A camera turret on an outdoor vehicle pans on this part; one is needed a year. The datum is the pan axis, with z = 0 at the bearing's top face. The bearing's inner ring has a 50 mm bore and is 8 mm wide; a fixed 116 mm cap round it rises to z = 1.2. An 8 mm gearbox shaft comes up to z = 16 and drives through a coupling with a 32 mm flange and four M3 screws on a 24 mm circle. Two uprights, 8 × 36 mm, stand at z = 8, centred 63 mm to either side, each with two M4 threads in its foot at ±10 mm. Straight ahead of the axis (+y; the uprights stand on ±x at 0°), at 42 mm radius, a fixed 4 mm pin, ending at z = 5, must stop the pan at ±93°, and a Hall switch, 90° anticlockwise of it from above, its face at z = 1, must sense a 6 × 3 mm magnet at −90°. The turret weighs 1.4 kg, bumps reach 3 g, the drive gives 2.7 N m at most, and rain falls on it.

The table must run true to both bearing and shaft, so I turn it from 6061-T6 and cut the Ø49.97 mm bearing spigot and the 8 mm bore in one chucking. The spigot is 8 mm long, and retaining compound fills its 0.03 mm of play.

Above it a Ø54 × 2 mm step bears on the inner ring only and lifts the disc 0.8 mm clear of the fixed cap. The disc is 6 mm thick and brings the uprights to z = 8. Their outer corners lie 69.4 mm from the axis, so it is Ø144 mm. That also overhangs the cap by 14 mm and sheds rain.

The stop is an arc slot milled in the underside, 6 mm wide and 3.5 mm deep: the pin enters by 3 mm, and 2.5 mm of metal stays above. The magnet's pocket opens downward on the same radius, 1 mm from the switch. The uprights' screws are countersunk from below. The coupling's M3 threads are blind, so no water gets through them to the bearing. The 8 mm bore alone would still let some in: the coupling is open at the top, and the flat on the shaft leaves a gap of up to 0.5 mm beside it. So I bed the coupling's flange on neutral-cure silicone, which doesn't corrode the metal, and cover its open end and set screw with it once that screw is tight. To lift the turret off its shaft, this cover must first be peeled away, and it is renewed afterwards.

The model, in CadQuery:

```python
"""Turntable."""

import math
import cadquery as cq


def polar(radius, angle):
    return radius * math.cos(math.radians(angle)), radius * math.sin(math.radians(angle))


def grid(u, v):
    return [(a, b) for a in u for b in v]


def both(size):
    return -size, size


def circle_of(diameter, count=4, first=45):
    return [polar(diameter / 2, first + 360 * k / count) for k in range(count)]


PITCH = {3: 0.5, 4: 0.7, 5: 0.8, 6: 1, 16: 1.5, 20: 1.5, 22: 1.5}
CLEAR = {3: 3.4, 4: 4.5, 5: 5.5, 6: 6.6}
SUNK_HEAD = {3: 6.72, 4: 8.96, 5: 11.2}  # ISO 10642
SLIP = 0.03
DOWEL_D = 4
PAN_RANGE = both(93)
OVERRUN = 3
PAN_HOME = PAN_RANGE[0] + OVERRUN
MAGNET = (6, 3)
PAN_STOP_R, PAN_SLOT, PAN_PIN_ANGLE, PAN_SWITCH_ANGLE = 42, (6, 3.5), 90, 180  # the slot's width and depth
PAN_BEARING = (50, 66, 8)  # four-point thin section
STEPPER_SHAFT = 8
TABLE_D, TABLE_T, TABLE_GAP = 144, 6, 2
TABLE_OUTSIDE = [(PAN_BEARING[0] - SLIP, PAN_BEARING[2]), (54, TABLE_GAP), (TABLE_D, TABLE_T)]
TABLE_FACE = TABLE_GAP + TABLE_T
TABLE_INSIDE = [(STEPPER_SHAFT, PAN_BEARING[2] + TABLE_FACE)]  # silicone under and over the coupling keeps rain out of this bore
COUPLING_PCD = 24
COUPLING_THREAD = 9
YOKE_X = 63
YOKE_SCREWS = both(10)


def contour(steps, z=0, inside=False, edge=0.5):
    """(radius, z) along turned steps of (diameter, length), with a lead-in chamfer on every outer corner."""
    out, points = (-1 if inside else 1), []
    radii = [d / 2 for d, _ in steps]
    for k, (r, (_, length)) in enumerate(zip(radii, steps)):
        before = min(edge, out * (r - radii[k - 1]) / 2) if k else edge
        after = min(edge, out * (r - radii[k + 1]) / 2) if k < len(steps) - 1 else edge
        points += [(r - out * before, z), (r, z + before)] if before > 0.1 else [(r, z)]
        z += length
        points += [(r, z - after), (r - out * after, z)] if after > 0.1 else [(r, z)]
    return points


def tapped(body, points, size, depth):
    """A blind thread, drilled three pitches deeper."""
    return (
        body.pushPoints(points)
        .hole(size, depth)
        .pushPoints(points)
        .hole(size - PITCH[size], depth + 3 * PITCH[size])
    )


PAN_MAGNET = polar(PAN_STOP_R, PAN_SWITCH_ANGLE - PAN_HOME)


def stop_slot(plane, radius, pin_angle, limits, width):
    """An arc slot whose ends meet a fixed pin when the slot has turned to these limits."""
    spare = math.degrees((width - DOWEL_D) / 2 / radius)
    start, end = pin_angle - limits[1] + spare, pin_angle - limits[0] - spare
    middle = (start + end) / 2
    inner, outer = radius - width / 2, radius + width / 2
    return (
        plane.moveTo(*polar(outer, start))
        .threePointArc(polar(outer, middle), polar(outer, end))
        .tangentArcPoint(polar(inner, end), relative=False)
        .threePointArc(polar(inner, middle), polar(inner, start))
        .tangentArcPoint(polar(outer, start), relative=False)
        .close()
    )


def pan_slot():
    underside = cq.Workplane("XY", origin=(0, 0, TABLE_GAP))
    return stop_slot(underside, PAN_STOP_R, PAN_PIN_ANGLE, PAN_RANGE, PAN_SLOT[0]).extrude(PAN_SLOT[1])


YOKE_FEET, PAN_MAGNET_SEAT = grid(both(YOKE_X), YOKE_SCREWS), MAGNET[0] + 0.1


def make_turntable():
    outer = contour(TABLE_OUTSIDE, -PAN_BEARING[2])
    inner = contour(TABLE_INSIDE, -PAN_BEARING[2], True)
    from_below = cq.Plane(origin=(0, 0, TABLE_GAP), xDir=(1, 0, 0), normal=(0, 0, -1))
    table = (
        cq.Workplane("XZ")
        .polyline(outer + inner[::-1])
        .close()
        .revolve(360, (0, 0, 0), (0, 1, 0))
        .copyWorkplane(cq.Workplane(from_below))
        .pushPoints(YOKE_FEET)
        .cskHole(CLEAR[4], SUNK_HEAD[4], 90, TABLE_T)
        .copyWorkplane(cq.Workplane("XY", origin=(0, 0, TABLE_FACE)))
    )
    table = tapped(table, circle_of(COUPLING_PCD), 3, COUPLING_THREAD)
    magnet_seat = (
        cq.Workplane("XY", origin=(0, 0, TABLE_GAP))
        .moveTo(*PAN_MAGNET)
        .circle(PAN_MAGNET_SEAT / 2)
        .extrude(MAGNET[1])
    )
    return table.cut(pan_slot()).cut(magnet_seat)


result = make_turntable()
```
